- Closes the electrical box of a scrubbing robot, under a water tank: drips must stay out.
- Datum: the box's base.
- The box is 250 x 240 mm outside, open at the top, with its rim at 105 mm.
- A self-adhesive foam strip, 9 mm wide and 6 mm thick, is stuck inside the lid; the box's 2 mm wide rim should squeeze it to 4 mm.
- M4 threads in the two 250 mm sides, at ±80 mm from the middle and 93 mm up.
- Leads cross above, so nothing may stand higher than 120 mm.
- Opened by service staff only. 300 a year.

Water falls on this piece from above, so it is a shallow pan turned upside down. Its 28 mm skirt laps the box by 22 mm, and drips run off outside the seal.

It is laser cut and folded from 2 mm DC01. Folding leaves the corners open, so the flanges are cut to meet there and are welded shut before powder coating. Inside it measures 250.8 x 240.8 mm, which is 0.4 mm of play a side before coating; the paint on both pieces takes part of that.

Four 4.5 mm holes go through the skirt, not the top, so no screw hole faces the drips. They lie 18 mm below the lid's top face. With the screws in, the inside of the lid sits 4 mm above the rim and sets the foam's squeeze. The top face is at 111 mm, clear of the leads.

The part in build123d (millimetres):

```python
"""Box lid, drawn upside down: z = 0 is its top face, 111 mm above the box's base, and z points down."""

import math
from build123d import *

CLEARANCE = {3: 3.4, 4: 4.5, 5: 5.5, 6: 6.6, 8: 9, 10: 11}
BOX_SIZE = (250, 240, 105)
BOX_T = 2
LID_SKIRT = 28
LID_PLAY = 0.4
GASKET_GAP = 4
SIDES = (-1, 1)


def outline(points):
    """A flat face through corners (u, v) or (u, v, radius)."""
    corners, edges, ends = [Vector(p[0], p[1]) for p in points], [], []
    for k, (p, here) in enumerate(zip(points, corners)):
        back, ahead = (corners[k - 1] - here).normalized(), (corners[(k + 1) % len(points)] - here).normalized()
        radius, half = p[2] if len(p) > 2 else 0, math.acos(max(-1, min(1, back.dot(ahead)))) / 2
        run = radius / math.tan(half) if radius else 0
        ends.append((here + back * run, here + ahead * run, here + (back + ahead).normalized() * (radius / math.sin(half) - radius) if radius else None))
    for k, (start, end, middle) in enumerate(ends):
        if middle is not None:
            edges.append(Edge.make_three_point_arc(start, middle, end))
        if (ends[(k + 1) % len(ends)][0] - end).length > 1e-6:
            edges.append(Edge.make_line(end, ends[(k + 1) % len(ends)][0]))
    face = Face(Wire(edges))
    return face if face.normal_at().Z > 0 else Face(Wire([e.reversed() for e in edges[::-1]]))


def prism(face, plane, start, end):
    """The face, laid in the plane and extruded from start to end along its normal."""
    return Solid.extrude(plane.offset(start) * face, plane.z_dir * (end - start))


def slab(x=(-1500, 1500), y=(-1500, 1500), z=(-100, 1500)):
    return Solid.make_box(x[1] - x[0], y[1] - y[0], z[1] - z[0], Plane((x[0], y[0], z[0])))


def rod(d, plane, start, end):
    return Solid.make_cylinder(d / 2, end - start, plane.offset(start))


def facing(at, way, across=None):
    """A plane at a point whose normal is way."""
    way = Vector(way).normalized()
    across = Vector(across or ((1, 0, 0) if abs(way.X) < 0.9 else (0, 1, 0)))
    return Plane(at, across - way * across.dot(way), way)


def at(x, y, z, way=(0, 0, 1), across=None):
    return facing((x, y, z), way, across)


def drilled(d, planes, depth):
    add([rod(d, p, -depth, 0) for p in planes], mode=Mode.SUBTRACT)


def folded(points, t):
    """The section of a sheet that lies to the left of a line of corners, bent at a radius of one thickness."""
    corners = [Vector(*p) for p in points]
    ways = [(b - a).normalized() for a, b in zip(corners, corners[1:])]
    near, far = [], []
    for here, before, after in zip(corners, [ways[0], *ways], [*ways, ways[-1]]):
        turn, across = before.cross(after).Z, Vector(0, 0, 1).cross(before + after) * (t / (1 + before.dot(after)))
        radii = (0, 0) if abs(turn) < 1e-6 else (2 * t, t) if turn > 0 else (t, 2 * t)
        near.append((here.X, here.Y, radii[0]))
        far.append((here.X + across.X, here.Y + across.Y, radii[1]))
    return outline(near + far[::-1])


def channel(width, legs, t):
    """A U, open upward, with its back on v = 0."""
    return folded([(-width / 2, legs), (-width / 2, 0), (width / 2, 0), (width / 2, legs)], t)


DOWNWARD = (0, 0, -1)
BOX_LID = at(0, 0, BOX_SIZE[2] + GASKET_GAP + BOX_T, DOWNWARD)
BOX_LID_SCREWS = [at(x, s * (BOX_SIZE[1] / 2 + BOX_T + LID_PLAY), BOX_SIZE[2] - 12, (0, s, 0)) for s in SIDES for x in (-80, 80)]


def open_box(length, width, height, t, front=None):
    """A base with four flanges, open at the corners; the flange at -x may be lower."""
    with BuildPart() as box:
        add(prism(folded([(-length / 2, front or height), (-length / 2, 0), (length / 2, 0), (length / 2, height)], t), Plane.XZ, 2 * t + 0.3 - width / 2, width / 2 - 2 * t - 0.3))
        add(prism(channel(width, height, t), Plane.YZ, 2 * t + 0.3 - length / 2, length / 2 - 2 * t - 0.3))
    return box.part


def shut_box(length, width, height, t):
    """Its flanges meet corner to corner, and are welded shut there; the welds are not drawn"""
    x, y, z = length / 2 - t, width / 2 - t, (2 * t + 0.3, height)
    with BuildPart() as box:
        add(open_box(length, width, height, t))
        for s in SIDES:
            add([slab(sorted((s * x, s * (x + t))), (0.15 - y, y - 0.15), z), slab((0.15 - x, x - 0.15), sorted((s * y, s * (y + t))), z)])
    return box.part


with BuildPart() as lid:
    add(shut_box(*(size + 2 * (BOX_T + LID_PLAY) for size in BOX_SIZE[:2]), LID_SKIRT, BOX_T))
    drilled(CLEARANCE[4], [Plane(BOX_LID.location.inverse() * p.location) for p in BOX_LID_SCREWS], BOX_T)

result = lid.part
```
